Three live stabs leave a busway plug through a window in its earthed steel saddle. Design the insulator that lines this window and shields the stabs inside the duct, at 600 V.

Datum: the saddle's duct face and the middle stab's centre; "along" is positive to the load end.
- Window: -26 to 41 mm along, -80 to 72 mm across. M4 nuts at -35 and 50 along, 70 either side across.
- Stabs: at -50.8, 0 and 50.8 across, 30 mm wide along. Their spring leaves reach 82 mm into the duct and open to 17.1 mm at the lips.
- Inside the box each stab has a foot, 10 to 14.8 mm from the face, running 22 mm to the negative side across. Its cable leaves towards the load end.

Live parts need 12.7 mm of air to earthed steel, or a barrier. The insulator goes on last, over the finished stabs. It gets warm in service. 3,000 a year.

One moulding can shield all three stabs and line the window. I chose glass-filled polyester (BMC), compression moulded, because it insulates and stays rigid when warm. The mould parts on the face that sits on the saddle, so fins draw one way and inner walls the other.

A 4 mm flange covers the window and has four screw holes. Its three openings, 33 x 17.9 mm, pass over the leaves' lips.

A fin stands on each side of every stab, 9 mm from its centre at the root and 54 mm wide. One reaches 88 mm and the other 82 mm. They are 6 and 5 mm thick at the root, as one degree of draft a side leaves only 3.1 and 2.3 mm at the tips. From 58 mm outward each has a slot about 32 mm wide, so the leaves' faces are not covered there.

Inside, 18 mm walls part the feet and screen the two window edges that lie nearer than 12.7 mm. At the load end the rib is only 3 mm high, which lets the cables out.

CAD program (FreeCAD, mm):

```python
"""Stab insulator."""

import math

import FreeCAD as App
import Part
from FreeCAD import Vector

DRAFT = 1
STAB_PITCH = 50.8
STABS = [-STAB_PITCH, 0, STAB_PITCH]
FIN_WIDTH, FIN_REACH, FIN_GAP, FLANGE = 54, 88, 9, 4
STAB_WIDTH = 30
INSULATOR_SCREWS = [(y, z) for y in (-35, 50) for z in (-70, 70)]


def panel(x0, x1, y0, y1, z, corner=0):
    if not corner:
        points = [(x0, y0), (x1, y0), (x1, y1), (x0, y1), (x0, y0)]
        return Part.makePolygon([Vector(x, y, z) for x, y in points])
    centres = [
        (x1 - corner, y0 + corner, -90),
        (x1 - corner, y1 - corner, 0),
        (x0 + corner, y1 - corner, 90),
        (x0 + corner, y0 + corner, 180),
    ]
    arcs = [
        Part.makeCircle(corner, Vector(x, y, z), Vector(0, 0, 1), angle, angle + 90)
        for x, y, angle in centres
    ]
    edges = []
    for arc, following in zip(arcs, arcs[1:] + arcs[:1]):
        edges.append(arc)
        edges.append(Part.makeLine(arc.Vertexes[-1].Point, following.Vertexes[0].Point))
    return Part.Wire(edges)


def drafted(start, end, x0, x1, y0, y1, corner=0):
    """Moulded feature that narrows from one level to the other."""
    inset = abs(end - start) * math.tan(math.radians(DRAFT))
    wide = panel(x0, x1, y0, y1, start, corner)
    narrow = panel(x0 + inset, x1 - inset, y0 + inset, y1 - inset, end, max(corner - inset, 0))
    return Part.makeLoft([wide, narrow], True, True)


side, window = FIN_WIDTH / 2, STAB_WIDTH / 2 + 0.5
fins = []
window_cut = drafted(-FIN_REACH, 30 - FIN_REACH, -window - 0.5, window + 0.5, -20, 20)
for inner, outer, reach, corner in ((FIN_GAP, FIN_GAP + 6, FIN_REACH, 10), (-FIN_GAP - 5, -FIN_GAP, FIN_REACH - 6, 1)):
    fin = drafted(-FLANGE, -reach, -side, side, inner, outer)
    ends = [
        e for e in fin.Edges
        if abs(e.CenterOfMass.z + reach) < 0.01 and abs(e.CenterOfMass.x) > 1
    ]
    fins.append(fin.makeFillet(corner, ends).cut(window_cut))

insulator = drafted(0, -FLANGE, -41, 56, -84, 78, 4)
features = [
    drafted(0, 18, -25.5, -22.5, -78, 70),
    drafted(0, 3, 37.5, 40.5, -78, 70),
]
cuts = []
for y in STABS:
    features += [fin.translated(Vector(0, y, 0)) for fin in fins]
    features.append(drafted(0, 18, -25, 40, y - 28.5, y - 25.5))
    cuts.append(drafted(0, -FLANGE, -window - 1, window + 1, y + 0.05 - FIN_GAP, y + FIN_GAP - 0.05))
for x, y in INSULATOR_SCREWS:
    narrow = 4.7 / 2 - FLANGE * math.tan(math.radians(DRAFT))
    cuts.append(Part.makeCone(4.7 / 2, narrow, FLANGE, Vector(x, y, -FLANGE)))
insulator = insulator.multiFuse(features).removeSplitter()
for tool in cuts:
    insulator = insulator.cut(tool)

result = insulator.removeSplitter()
Part.show(result)
```
